We need the fixed axle of a webbing pulley that carries a hanging rider outdoors. Measure everything from its middle.

- Four ball bearings of 12 mm bore sit on it, two a side, from 15.75 to 27.75 mm. Their inner rings stand still and must slide on by hand.
- Outside them, on each side, come a 0.8 mm spacer and a 4 mm side plate with a 12.07 mm hole. The whole stack is 65.1 mm long and needs about 0.3 mm of end play.
- A collar closes each end for good. Its 12 mm hub is 0.8 mm high, reaches through a 0.8 mm washer that keeps the plate on, and must seat firmly on the axle. Its bore is 6.1 mm with a 0.4 mm chamfer at the hub; it is 3.2 mm high, and its outer end has a counterbore 7.4 mm across and 0.9 mm deep, with a coned floor 0.6 mm deeper.

In work each bearing pair presses with 2 kN and each plate pulls back with 2 kN. Five times that, once, must not break the axle. We build 10,000 a year.

Bending sets the diameter. From the middle of a bearing pair (21.75 mm) to the middle of a plate (30.7 mm) is 8.95 mm, so 2 kN gives 17.9 N m. At 11.99 mm diameter that is 106 MPa, and 530 MPa at five times the load. Cold-drawn 304 stainless bar bears about 620 MPa and resists rain.

The bar is ground centreless to 11.99 mm, so the 12 mm bearings slide on, helped by 0.3 mm chamfers. Only the tips are turned. The shoulders stand 65.4 mm apart: the 65.1 mm stack plus 0.3 mm of play. Because the collars seat on them, closing the ends can't squeeze the bearings.

Each tip is 6 mm across, with a 0.4 mm root radius that the collar's chamfer clears. It is riveted orbitally in assembly and spreads to 7.4 mm, filling the counterbore and its coned floor and standing 0.2 mm proud. The riveted axle is 72.2 mm long.

CAD program (FreeCAD, mm):

```python
"""Axle. Both tips are drawn as riveted into their collars."""

import FreeCAD as App
import Part
from FreeCAD import Vector

TREAD = 52.5  # takes 50 mm slackline webbing
FLANGE_T = 1.5
ROLLER_END = TREAD / 2 + FLANGE_T
BEARING_BORE = 12
WASHER_T = 0.8
END_PLAY = 0.3  # the rivets leave the stack free: the plates swing, and the balls are not preloaded
PLATE_T = 4
PLATE_AT = ROLLER_END + WASHER_T + END_PLAY / 2
AXLE_D, AXLE_LEAD = BEARING_BORE - 0.01, 0.3  # g6 seat for the 6901
AXLE_END = PLATE_AT + PLATE_T  # the shoulder on which the collar is riveted
TIP_D, TIP_ROOT_R, COLLAR_BORE = 6, 0.4, 6.1
RIVET_D, RIVET_CROWN = 7.4, 0.2
RIVET_H, RIVET_SINK = 0.9, 1.5  # the head fills a counterbore with a coned floor
COLLAR_H = 3.2
RIVET_SEAT = [(COLLAR_BORE / 2, COLLAR_H - RIVET_SINK), (RIVET_D / 2, COLLAR_H - RIVET_H), (RIVET_D / 2, COLLAR_H)]
tip = [(TIP_D / 2, COLLAR_H - RIVET_SINK), *RIVET_SEAT, (TIP_D / 2, COLLAR_H + RIVET_CROWN), (0, COLLAR_H + RIVET_CROWN)]

half = [(AXLE_D / 2, -AXLE_LEAD), (AXLE_D / 2 - AXLE_LEAD, 0), (TIP_D / 2, 0), *tip]
points = [Vector(r, 0, AXLE_END + z) for r, z in half] + [Vector(r, 0, -AXLE_END - z) for r, z in half[::-1]]
profile = Part.Face(Part.makePolygon(points + points[:1]))
axle = profile.revolve(Vector(0, 0, 0), Vector(0, 0, 1), 360)

tip_roots = [
    e
    for e in axle.Edges
    if isinstance(e.Curve, Part.Circle)
    and abs(e.Curve.Radius - TIP_D / 2) < 1e-4
    and abs(abs(e.Curve.Center.z) - AXLE_END) < 1e-4
]
axle = axle.makeFillet(TIP_ROOT_R, tip_roots)

result = axle
Part.show(result)
```
